Six folding arms on a spraying drone are each locked open by a ring that the user screws tight by hand. Please design that ring.

All distances run outward along the arm from its hinge pin. Fixed and folding halves meet as two half-cones, together a full cone: radius 24.5 mm at 24 mm, 22.7 mm at 47 mm. Beyond it the folding half carries an M42 x 2 thread from 51 to 84 mm, and an O-ring of 46 mm outside diameter at 49 mm, which should drag on your part so that vibration does not undo it.

Tightening must press the halves together and still do so after wear. Unscrewed, the ring stays on the arm and leaves the cone free. Rotor thrust bends the joint with 88 N m. Hands may be wet or gloved; dirt and spray get everywhere. Yearly need: 120,000.

The ring needs a taper, a smooth throat and a thread, in that order.

It is 50 mm long and starts 30 mm from the pin when tight. The first 18 mm repeat the cone's slope, 1.8 mm in 23. If pin and cone alone shared the 88 N m over 39 mm, the sleeve would press with 2.3 kN, about 3 MPa on 17 x 47 mm of cone.

The throat squeezes the O-ring by about 0.4 mm, which gives the drag. The last 23 mm carry the M42 x 2 thread. Backing off 18 mm, nine turns, clears the cone and leaves 9 mm of thread engaged, so the sleeve stays on the arm.

PA6-GF30 is moulded close to shape, then bored and threaded, because taper and thread must run true to each other. Walls are 3.3 to 4.5 mm. Twelve ribs on the slimmer outer end give wet gloves a grip.

The part in CadQuery (millimetres):

```python
"""Lock sleeve. Screws along the arm's folding half; its taper draws the two half-cones together, and its throat runs on the O-ring. Z runs outward along the arm from the sleeve's inner end, which lies 30 from the hinge pin when tight."""

from math import radians, tan
import cadquery as cq

ROOT_D = 42
CONE_START, CONE_END, CONE_R0, CONE_R1 = 24, 47, 24.5, 22.7
SLEEVE_START = 30
SLEEVE_LENGTH = 50
SLEEVE_THREAD = 23


def slope(angle):
    return tan(radians(angle))


def panel(width, height, corner):
    return cq.Sketch().rect(width, height).vertices().fillet(corner)


def pad(width, height, corner, length, draft):
    """A rounded block that narrows away from its plane."""
    less = length * slope(draft)
    foot = panel(width, height, corner)
    head = panel(width - 2 * less, height - 2 * less, max(corner - less, 0.3))
    return cq.Workplane("XY").placeSketch(foot, head.moved(cq.Location((0, 0, length)))).loft(ruled=True)


def cone_radius(x):
    return CONE_R0 + (CONE_R1 - CONE_R0) * (x - CONE_START) / (CONE_END - CONE_START)


taper, step, threaded = CONE_END + 1 - SLEEVE_START, 23, SLEEVE_LENGTH - SLEEVE_THREAD
mouth, throat = cone_radius(SLEEVE_START + 0.5), cone_radius(SLEEVE_START + taper)

sleeve = (
    cq.Workplane("XZ")
    .polyline([(mouth + 0.5, 0), (27.6, 0), (27, step), (24.8, step + 5), (24.3, SLEEVE_LENGTH - 1.5), (23.2, SLEEVE_LENGTH),
               (ROOT_D / 2, SLEEVE_LENGTH), (ROOT_D / 2, threaded), (throat - 0.1, threaded - 1.5), (throat, taper), (mouth, 0.5)])
    .close()
    .revolve(360, (0, 0, 0), (0, 1, 0))
)

grip = pad(3.4, 4, 1, SLEEVE_LENGTH - step - 5, 1.5).val()
grips = (
    cq.Workplane("XY", origin=(0, 0, step))
    .polarArray(25.1, 0, 360, 12)
    .eachpoint(lambda loc: grip.moved(loc), useLocalCoordinates=True)
)

result = sleeve.union(grips)
```
